- Closes the opening under a circuit breaker through which fitters reach the drive. They take it off from below, overhead, with the breaker bolted in.
- The opening is 486 × 136 mm with 5 mm corners, in a floor 2 mm thick.
- Four tabs lie on the floor's upper face and reach into the opening. Their M3 threads stand 320 mm apart lengthwise, centred, and 8 mm in from each long edge.
- The breaker is set down on its underside, so nothing may stand out below the floor.
- The lowest point of the drive is 5.5 mm above the underside.
- It carries only its own weight, and keeps out dust and fingers. Indoors.
- 1,200 a year.

A fitter holds this cover overhead with one hand while turning screws with the other, so weight counts. In 2 mm aluminium it weighs 485 × 135 × 2 mm³ × 2.68 g/cm³ = 0.35 kg; steel would be about 1 kg. Aluminium also needs no plating indoors.

The sheet is as thick as the floor. Lying against the tabs, it is therefore flush below. It is 0.5 mm smaller than the opening on every side, so it goes in without being forced.

Four holes are countersunk from below to 6.7 mm, which sinks the M3 heads into the sheet. The cone is 1.4 mm deep and leaves 0.6 mm of straight hole under it.

Between screws 320 mm apart the sheet sags by only about 0.15 mm under its own weight, so it needs no folded edge. Its upper face stays 3.5 mm below the drive. The outline is laser-cut; the holes are drilled and countersunk in a jig.

CAD program (build123d, mm):

```python
"""Service cover. It lies flush in the bottom plate and comes off with the breaker bolted down.

The origin is on its underside, midway along its length and 8 mm off the middle of its width.
"""

from build123d import *

FLOOR_T = 2
HATCH_X = 243
HATCH_Y = (-60, 76)
HATCH_PLAY = 0.5
HATCH_EDGE = 8
HATCH_HOLE = 4
HATCH_SINK = 6.72
HATCH_SCREWS = [(x, y) for y in (HATCH_Y[0] + HATCH_EDGE, HATCH_Y[1] - HATCH_EDGE) for x in (-160, 160)]


def outline(plane, corners):
    """A polygon of corners (u, v) or (u, v, radius)."""
    with BuildSketch(plane) as sketch:
        with BuildLine():
            Polyline(*[corner[:2] for corner in corners], close=True)
        make_face()
        for u, v, *radius in corners:
            if radius:
                fillet(sketch.vertices().sort_by_distance((u, v, 0))[0], radius[0])
    return sketch.sketch


def patch(plane, u0, v0, u1, v1, *radius):
    return outline(plane, [(u0, v0, *radius), (u1, v0, *radius), (u1, v1, *radius), (u0, v1, *radius)])


with BuildPart() as cover:
    extrude(patch(Plane.XY, HATCH_PLAY - HATCH_X, HATCH_Y[0] + HATCH_PLAY, HATCH_X - HATCH_PLAY, HATCH_Y[1] - HATCH_PLAY, 5), FLOOR_T)
    with Locations(*[Location((x, y, 0), (180, 0, 0)) for x, y in HATCH_SCREWS]):
        CounterSinkHole(HATCH_HOLE / 2, HATCH_SINK / 2, counter_sink_angle=90)

result = cover.part
```
